Please design the fixed axle for a rope pulley in a miniature gripper; 1,000 a year.

Heights are from the top face of the post it stands on. The post has a reamed hole, 4.0 mm across and 2.7 mm deep, with a drilled pilot below. The pulley's ball bearing (4 x 8 x 2 mm, inner ring 5.2 mm outside) must sit from 1.2 to 3.2 mm. A spacer ring of 0.6 mm follows, then a plate from 3.8 to 7.0 mm with a 4.0 mm hole, which the axle has to centre. A rail lies on the plate. An M2 screw comes down through it, its tip at 3.9 mm, and draws the axle up.

The plate's height is set elsewhere: the axle must not prop it up, whatever the stack's tolerances. The rope pulls sideways with up to 29 N. Ambient -20 to +80 °C, no lubrication.

If the axle stood on the post, it would fight with whatever sets the plate's height. So it hangs from the plate. The M2 screw pulls a 5.2 mm flange up against bearing, spacer and plate, and the flange stays 0.2 mm clear of the post. The flange is 1 mm thick and touches only the inner ring.

Below it, a spigot of 3.92 mm by 2.7 mm has 0.08 mm of play in its hole. It is bonded where it comes to stand, which takes up height and position errors alike.

The journal is 4.0 mm through the bearing, then 3.97 mm to slip into the plate. The axle ends 0.3 mm below the plate's top, so the screw clamps the rail on the plate and not on the axle. Its M2 thread is 3.6 mm deep, and the screw engages 2.8 mm of it.

It is turned from stainless 303 bar, which cuts cleanly at this size, and passivated.

The model, in build123d:

```python
"""Axle. Origin: under the flange, 0.2 mm above the post's top. Heights (_Z) count from the gripper's underside. The outer rail screw draws it up against bearing, spacer and plate.

The spigot slides in the post and is bonded where it comes to stand, so that the axle never props up the plate."""

import math
from build123d import *

M2 = 2.0
M2_DRILL = 1.6
DRILL_POINT = 140
EDGE, LEAD_IN = 0.2, 0.3
BOND = 0.08
POST_TOP_Z = 24.8
PLATE_Z = 28.6
AXLE_SEAT = 4.0
PLATE_T = 3.2
RAIL_Z = PLATE_Z + PLATE_T
CABLE_Z = 27.0
BEARING_BORE = 4.0
BEARING_T = 2.0
INNER_RING_D = 5.2
BEARING_Z = CABLE_Z - BEARING_T / 2
AXLE_Z = POST_TOP_Z + 0.2  # the flange hangs clear of the post, by more than flange, bearing and spacer scatter
AXLE_FLANGE_T, AXLE_SPIGOT_L, AXLE_H = BEARING_Z - AXLE_Z, 2.7, RAIL_Z - AXLE_Z - 0.3
AXLE_PLAY, AXLE_THREAD, AXLE_DRILL = 0.03, 3.6, 4.4


def point_length(d, angle=DRILL_POINT):
    """The length of a drill's cone."""
    return d / 2 / math.tan(math.radians(angle / 2))


def turned(*profile):
    """A solid of revolution about z from (diameter, z) corners."""
    with BuildPart(mode=Mode.PRIVATE) as solid:
        with BuildSketch(Plane.XZ):
            with BuildLine():
                Polyline([(d / 2, z) for d, z in profile], close=True)
            make_face()
        revolve(axis=Axis.Z)
    return solid.part


def blind_hole(d, depth, pilot, pilot_depth, mouth=EDGE):
    """The room of a tapped or reamed hole below z = 0: chamfered mouth, full size, pilot drill and its point."""
    return turned((0, 0), (d + 2 * mouth, 0), (d, -mouth), (d, -depth), (pilot, -depth), (pilot, -pilot_depth),
                  (0, -pilot_depth - point_length(pilot)))


spigot, pilot, shoulder = AXLE_SEAT - BOND, BEARING_BORE - AXLE_PLAY, AXLE_FLANGE_T + BEARING_T
body = turned((0, -AXLE_SPIGOT_L), (spigot - LEAD_IN, -AXLE_SPIGOT_L), (spigot, LEAD_IN - AXLE_SPIGOT_L), (spigot, 0),
              (INNER_RING_D, 0), (INNER_RING_D, AXLE_FLANGE_T), (BEARING_BORE, AXLE_FLANGE_T), (BEARING_BORE, shoulder),
              (pilot, shoulder + EDGE), (pilot, AXLE_H - LEAD_IN), (pilot - 2 * LEAD_IN, AXLE_H), (0, AXLE_H))
thread = blind_hole(M2, AXLE_THREAD, M2_DRILL, AXLE_DRILL)
with BuildPart() as axle:
    add(body)
    with Locations((0, 0, AXLE_H)):
        add(thread, mode=Mode.SUBTRACT)

result = axle.part
```
